- Covers the fixing screw of a mower's height knob and shows the setting.
- Datum: the knob's top rim, on its axis. The rim is flat between 12.4 and 15.8 mm radius.
- Inside the rim is a well 9.5 mm deep with a floor 2.5 mm thick. Two slots, each 2.4 x 5 mm, go through the floor at 90 degrees to the pointing direction; their outer edges lie 11.4 mm from the axis.
- The screw's head ends 4.9 mm below the rim. Below the floor 8 mm are free.
- A grip bar runs across the knob, out under the pointing side and just as far on the opposite side, its top 1 mm below the rim.
- A hatch closes at least 3.5 mm above the rim.
- It must stay on in use, yet come off by a firm pull to reach the screw.
- Sun, rain; seen from standing height.
- Yearly need: 60,000.

The cap is an orange ASA disc, 28 mm across and 2 mm thick, that lies on the rim and closes the well. A rounded tongue runs out to 23 mm from the axis over the grip bar. It serves as the pointer, and its colour can be seen from above. One leg is 4.2 mm wide and the other, to the right of the pointer seen from above, 2.6 mm. With equal legs and slots the cap also goes on half a turn wrong, since the grip bar is the same on both sides, and the pointer then shows a false cutting height. The knob's designer is asked to narrow the slot on the right from 5 to 3.4 mm: the wide leg is 4 mm across at its tip and can't enter there. Without that slot the narrow leg prevents nothing.

Two legs reach down through the slots and catch under the floor by 0.5 mm. They are about 12 mm long and 2 mm thick at the root, so passing the slot strains them by 1.5 x 2 x 0.5 / 12² = 1 %, which ASA stands repeatedly if the root is rounded. The roots have a radius of 0.5 mm. The wide leg's corners pass the wall of the well by only 0.14 mm, so the knob's designer is asked for a chamfer of 0.6 mm on the well's edge; without it the radius rides on that edge. The disc keeps 1 mm of flat rim to lie on. The upper corner of each leg's notch is strained as much: the bending there is 3.5 / 12 = 0.3 of the root's, but the leg is only 1.1 mm thick and has (1.1 / 2)² = 0.3 of its strength. It has the same radius, which fits above the floor. The catch face is a 45 degree ramp and not a square step. The wide leg takes about 5 N to bend aside and the narrow one 5 x 2.6 / 4.2 = 3 N, together 8 N, and the knob is ASA too; at a friction of 0.5 the pull is (0.5 + tan 45°) / (1 - 0.5 x tan 45°) = 3 times that, 24 N. At a friction of 0.6 the factor is 1.6 / 0.4 = 4 and the pull 32 N, which still needs no tool. A ramp only 30 degrees off square holds too hard for a pull by hand: at 0.5 the factor is (0.5 + tan 60°) / (1 - 0.5 x tan 60°) = 17 and the pull about 135 N, and above 0.58 the legs lock.

It is moulded flat, parted at the underside. Two slides form the notches in the legs, since the disc above them blocks a straight draw.

The part in CadQuery (millimetres):

```python
"""Knob cap. z = 0 is the knob's lower edge, 20 mm below its top rim; the tongue points to +x."""

import math
import cadquery as cq

THIN = 2.5
DRAFT = 0.7
SMALL_ROOT = 0.6
KNOB_HOOK = (4.2, 1.1, 0.6)
NARROW_LEG = 2.6  # width of the leg at -y; with a slot of 3.4 mm there, the other leg can't enter and the cap goes on one way only
LEG_ROOT = 0.5  # inside radius at the legs' roots and in their notches
HOOK_RAMP = 45
KNOB_H = 20
KNOB_HUB_Z = 8
KNOB_CAP_R = 14
KNOB_HOOK_R = 11.3


def tan(degrees):
    return math.tan(math.radians(degrees))


def hook(root, shoulder, catch, width, neck, barb):
    """A snap leg from z = root down. The back of its notch lies at x = 0, and its barb, below z = catch, points to +x; its catch face is a ramp, HOOK_RAMP degrees off square."""
    lean = (root - catch) * tan(DRAFT)
    levels = [(root, -neck - lean, barb + lean, width / 2 + lean), (catch - 0.9, -neck, barb, width / 2), (catch - 3.2, 0.1 - neck, -0.4, width / 2 - 0.1)]
    side = [(a, z) for z, a, _, _ in levels] + [(b, z) for z, _, b, _ in reversed(levels)]
    front = [(-h, z) for z, _, _, h in levels] + [(h, z) for z, _, _, h in reversed(levels)]
    notch = (
        cq.Workplane("XZ")
        .moveTo(0, catch)
        .lineTo(3, catch - 3 * tan(HOOK_RAMP))
        .lineTo(3, shoulder)
        .lineTo(LEG_ROOT, shoulder)
        .tangentArcPoint((0, shoulder - LEG_ROOT), relative=False)
        .close()
        .extrude(width, both=True)
    )
    return (
        cq.Workplane("XZ")
        .polyline(side)
        .close()
        .extrude(width, both=True)
        .intersect(cq.Workplane("YZ").polyline(front).close().extrude(5, both=True))
        .cut(notch)
    )


tongue = (
    cq.Workplane("XY", origin=(KNOB_CAP_R + 2, 0, KNOB_H))
    .placeSketch(cq.Sketch().rect(14, 7.4).vertices().fillet(3))
    .extrude(2, taper=8)
)
knob_cap = (
    cq.Workplane("XY", origin=(0, 0, KNOB_H))
    .circle(KNOB_CAP_R)
    .extrude(2, taper=8)
    .union(tongue)
)
for angle, width in ((90, KNOB_HOOK[0]), (-90, NARROW_LEG)):
    leg = hook(KNOB_H + 1, KNOB_HUB_Z + THIN + SMALL_ROOT, KNOB_HUB_Z - 0.1, width, *KNOB_HOOK[1:])
    knob_cap = knob_cap.union(leg.translate((KNOB_HOOK_R, 0, 0)).rotate((0, 0, 0), (0, 0, 1), angle))

# the legs' roots, inside the disc's own edge
inside = cq.selectors.BoxSelector((-4, -KNOB_CAP_R + 1, KNOB_H - 0.01), (4, KNOB_CAP_R - 1, KNOB_H + 0.01))
result = knob_cap.edges("%LINE").edges(inside).fillet(LEG_ROOT)
```
